A pool robot's handle stands askew, and its owner can slide it to the other diagonal. At each side a 14 mm pivot runs in a level slot; this piece holds it in any of four places until a thumb pushes it down.

Datum: x from the slot's middle, z from the pivot's axis. Stops are at x ±13.8 and ±41.3. The pivot crosses the piece at 14.6° from square at the outer stops, and at about 5° at the inner ones. The gap between panel and retaining washers is 3.5 mm.

Two fixed guide bosses, 6.6 mm across, stand at x ±11, z −29. A spring 8 mm across pushes up at x 0; its upper end is at z −25. The panel has a thumb window, x ±19.4, z +13 to +36.4, and its outer face lies 9 mm from the piece's inner face. Travel is 8.5 mm.

A sideways pull on the handle puts 100 N along the slot. Expect pool water, sun and sunscreen. 80,000 are needed yearly.

Everything happens in a 3.5 mm gap, so the latch is a flat comb 3 mm thick. Acetal slides well on the panel and hardly swells in water. It must be a UV-stabilised copolymer, since plain acetal chalks and cracks in the sun, and chlorine attacks the homopolymer sooner.

The pivot passes through a wide window whose lower edge has four round seats. Because the pivot crosses at an angle, it takes up at most 7.2 + 0.4 = 7.6 mm to each side; the seats have a radius of 7.9 mm. They are 7.2 mm deep. At full travel the ridges drop to 1.5 mm below the pivot, and it slides freely.

The ridges are 11.8 mm wide at the top. With 100 N at the tip the stress in a ridge is at most 100 × 7.2 / 70 ≈ 10 MPa. The strip under an outer seat is weaker, 6.8 mm high and 3 mm thick: an outward pull loads it with up to 100 × 10.6 / 23 + 100 / 20 ≈ 51 MPa, less what the bar over the window takes. Acetal yields at about 60 MPa, so the strip holds, but with little to spare.

Two upright slots run on the guide bosses, and their ends set the 8.5 mm travel. A notch from below takes the spring, with a nib that centres it. The key is a hollow block, 38 mm wide, that stands 2.2 mm proud of the panel, so a thumb finds it.

CAD program (FreeCAD, mm):

```python
"""Handle latch. A comb that holds the handle's pivot in one of four seats; its key presses it down to let the pivot slide.
Here y is the height, with the pivot's axis at y = 223, and z points out through the panel, with the comb's inner face at z = 157."""

import math
import FreeCAD as App
import Part
from FreeCAD import Vector

DRAFT = 0.6  # degrees, in the key's hollow; the flat comb's edges are straight
SMALL_BOSS = 6.6
HANDLE_Z, HANDLE_SKEW = 223, 14.6
PANEL_FACE = 166
LATCH_OUT = 157
LATCH_T = 3
LATCH_TRAVEL = 8.5
KEY_X, KEY_Z, KEY_TOP = 19, 245, 259
LATCH_SCREW_X = 11
LATCH_SCREW_Z = 194
SPRING_Z = 172
SPRING_L = 26


def outline(points, grow=0.0, z=0.0):
    """A wire through corners (x, y) or (x, y, radius), grown all round, at height z."""
    spots = [Vector(p[0], p[1], z) for p in points]
    hand = math.copysign(1, sum(a.cross(b).z for a, b in zip(spots, spots[1:] + spots[:1])))
    turns = []
    for k, spot in enumerate(spots):
        a = (spot - spots[k - 1]).normalize()
        b = (spots[(k + 1) % len(spots)] - spot).normalize()
        spot = spot + Vector(a.y + b.y, -a.x - b.x, 0) * (hand * grow / (1 + a.dot(b)))
        angle = math.atan2(a.cross(b).z, a.dot(b))
        radius = max(points[k][2] + grow * hand * math.copysign(1, angle), 0.3) if len(points[k]) > 2 else 0
        leg, sag = radius * math.tan(abs(angle) / 2), radius * (1 / math.cos(angle / 2) - 1)
        turns.append([spot - a * leg, spot + (b - a).normalize() * sag, spot + b * leg] if radius else [spot])
    edges = []
    for this, following in zip(turns, turns[1:] + turns[:1]):
        if len(this) > 1:
            edges.append(Part.Arc(*this).toShape())
        edges.append(Part.LineSegment(this[-1], following[0]).toShape())
    return Part.Wire(edges)


def both(half):
    """The corners of a symmetric outline from those of its right half."""
    return half + [(-p[0], *p[1:]) for p in half[::-1] if p[0]]


def rect(x0, x1, y0, y1, radius=0):
    return [(x, y, radius) if radius else (x, y) for x, y in ((x0, y0), (x1, y0), (x1, y1), (x0, y1))]


def ruled(wires):
    """A ruled loft through wires, whose flat sides are true planes."""
    faces = []
    for face in Part.makeLoft(wires, True, True).Faces:
        if face.findPlane() is not None:
            flat = Part.Face(face.OuterWire)
            u0, u1, v0, v1 = face.ParameterRange
            if flat.normalAt(0, 0).dot(face.normalAt((u0 + u1) / 2, (v0 + v1) / 2)) < 0:
                flat.reverse()
            face = flat
        faces.append(face)
    return Part.Solid(Part.Shell(faces))


def drafted(points, start, end, grow=0.0, draft=DRAFT):
    """A drafted extrusion: full size at start, and shrinking toward end."""
    loss = abs(end - start) * math.tan(math.radians(draft))
    return ruled([outline(points, grow, start), outline(points, grow - loss, end)])


def plate(wire):
    """A flat piece of the comb's thickness."""
    return Part.Face(wire).extrude(Vector(0, 0, LATCH_T))


def slot(x, y0, y1, width, z):
    """An upright slot's wire, with its end centres at y0 and y1."""
    r = width / 2
    return Part.Wire([
        Part.LineSegment(Vector(x + r, y0, z), Vector(x + r, y1, z)).toShape(),
        Part.Arc(Vector(x + r, y1, z), Vector(x, y1 + r, z), Vector(x - r, y1, z)).toShape(),
        Part.LineSegment(Vector(x - r, y1, z), Vector(x - r, y0, z)).toShape(),
        Part.Arc(Vector(x - r, y0, z), Vector(x, y0 - r, z), Vector(x + r, y0, z)).toShape(),
    ])


back, front = LATCH_OUT, LATCH_OUT + LATCH_T
seat_x = (back + front) / 2 * math.tan(math.radians(HANDLE_SKEW))

latch = plate(outline(both([(18, 187, 3), (18, 209, 2), (58, 209, 3), (58, 245, 4), (KEY_X - 0.5, 245), (KEY_X - 0.5, KEY_TOP - 0.3, 1)]), z=back))
cuts = [plate(outline(rect(-53, 53, HANDLE_Z, HANDLE_Z + 16.5), z=back))]
for k in (-3, -1, 1, 3):
    cuts.append(Part.makeCylinder(7.9, LATCH_T, Vector(seat_x * k / 3, HANDLE_Z + 0.7, back)))
for x in (LATCH_SCREW_X, -LATCH_SCREW_X):
    cuts.append(plate(slot(x, LATCH_SCREW_Z, LATCH_SCREW_Z + LATCH_TRAVEL, SMALL_BOSS + 0.3, back)))
cuts.append(plate(outline(both([(4.4, 180), (4.4, SPRING_Z + SPRING_L), (2.7, SPRING_Z + SPRING_L), (2.2, SPRING_Z + SPRING_L - 7)]), z=back)))  # the spring's window and nib
for tool in cuts:
    latch = latch.cut(tool)

key = rect(-KEY_X, KEY_X, KEY_Z, KEY_TOP, 1.5)
levels = [(front, 0), (PANEL_FACE + 1, -0.1), (PANEL_FACE + 2.2, -1.1)]
latch = latch.fuse(ruled([outline(key, grow, z) for z, grow in levels])).removeSplitter()
latch = latch.cut(drafted(key, back - 1, PANEL_FACE, grow=-2.2))

result = latch
Part.show(result)
```
